Design the crossbar that the dozer blade of a tracked mower pushes against. The blade's two arms pivot on one line, 302 mm each side of the centre; the lugs that hold them are 34 mm high at the root and are welded to the bar's front face, 26 mm behind that line. In the worst digging case each pivot pushes 3.1 kN rearward and 3.3 kN upward. At its ends the bar is welded between two arms that run forward and inward at 30 degrees to straight ahead; their inner faces are 704 mm apart, measured 41 mm behind the pivot line. Two braces stand on top of it, 177 mm each side of centre and also 41 mm behind the pivots, each held by a vertical M10 bolt right through the bar. It works in soil and snow.

The load comes from ahead and below at once, and the lugs add twist, so I choose a closed section: 30 × 40 × 3 mm S235 box tube with the 40 mm side upright. That gives the 34 mm lug roots a face to weld to, and puts the bar's centreline on the brace bolts.

Each end is sawn at 30 degrees to lie flat on its arm, which makes the bar longer at the back than at the front.

If the ends alone carried it, each pivot 50 mm inboard would bend it with about 155 N m rearward and 165 N m upward. The weakest place is at the brace bolts, where the top and bottom walls are drilled; there the two add up to about 130 MPa, of 235.

An M10 bolt would crush a 3 mm wall. The holes are therefore 16.25 mm, for a 16 mm sleeve that takes the clamping, and are sunk to 20 mm so that the sleeve's weld can be dressed flush.

CAD program (CadQuery, mm):

```python
"""Low bar. The origin is at its centre, 41 mm behind the pivot line and level with it; x runs along the bar, +y is rearward and +z is up."""

from math import cos, radians, tan
import cadquery as cq

TUBE = 45
TUBE_WALL = 3
CRUSH_D = {8: 14, 10: 16}  # sleeves that keep a through bolt from crushing a box tube; their welds are dressed flush
CRUSH_HOLE = {bolt: d + 0.25 for bolt, d in CRUSH_D.items()}
FRAME_TOP = 445
FRAME_HALF = 385
FRAME_UNDER = FRAME_TOP - TUBE
RAIL_X = FRAME_HALF - TUBE / 2
LEG_Y = -415
LEG_LEAN = 20
BAR_W, BAR_H, BAR_Y, BAR_Z = 30, 40, -544, 212
ARM_SWEEP = 30
ARM_ROOT = (RAIL_X + (FRAME_UNDER - BAR_Z) * tan(radians(LEG_LEAN)), LEG_Y - TUBE / 2)
BAR_HALF = ARM_ROOT[0] - (ARM_ROOT[1] - BAR_Y) * tan(radians(ARM_SWEEP)) - BAR_W / 2 / cos(radians(ARM_SWEEP))
CHANNEL_X = 177


def sawn(w, h, wall, start, end, mitres=(0, 0)):
    """Box tube along x, w wide along y; a mitre moves its cut by tan(mitre) x y."""
    length = end - start + 2 * w
    section = cq.Workplane("YZ", origin=(start - w, 0, 0))
    outside = section.rect(w, h).extrude(length).edges("|X").fillet(wall + 1)
    inside = section.rect(w - 2 * wall, h - 2 * wall).extrude(length).edges("|X").fillet(1)
    start_shift, end_shift = (tan(radians(mitre)) * w / 2 for mitre in mitres)
    plan = (
        cq.Workplane("XY")
        .polyline([
            (start - start_shift, -w / 2),
            (end - end_shift, -w / 2),
            (end + end_shift, w / 2),
            (start + start_shift, w / 2),
        ])
        .close()
        .extrude(h, both=True)
    )
    return outside.cut(inside).intersect(plan)


WELD_SINK = 20  # takes the weld round a sleeve, which is dressed flush
BAR_SLEEVES = [(s * CHANNEL_X, 0) for s in (-1, 1)]

bar = sawn(BAR_W, BAR_H, TUBE_WALL, -BAR_HALF, BAR_HALF, (-ARM_SWEEP, ARM_SWEEP))
for side in (">Z", "<Z"):
    bar = (
        bar.faces(side)
        .workplane(origin=(0, 0, 0))
        .pushPoints(BAR_SLEEVES)
        .cskHole(CRUSH_HOLE[10], WELD_SINK, 90, depth=TUBE_WALL)
    )

result = bar
```
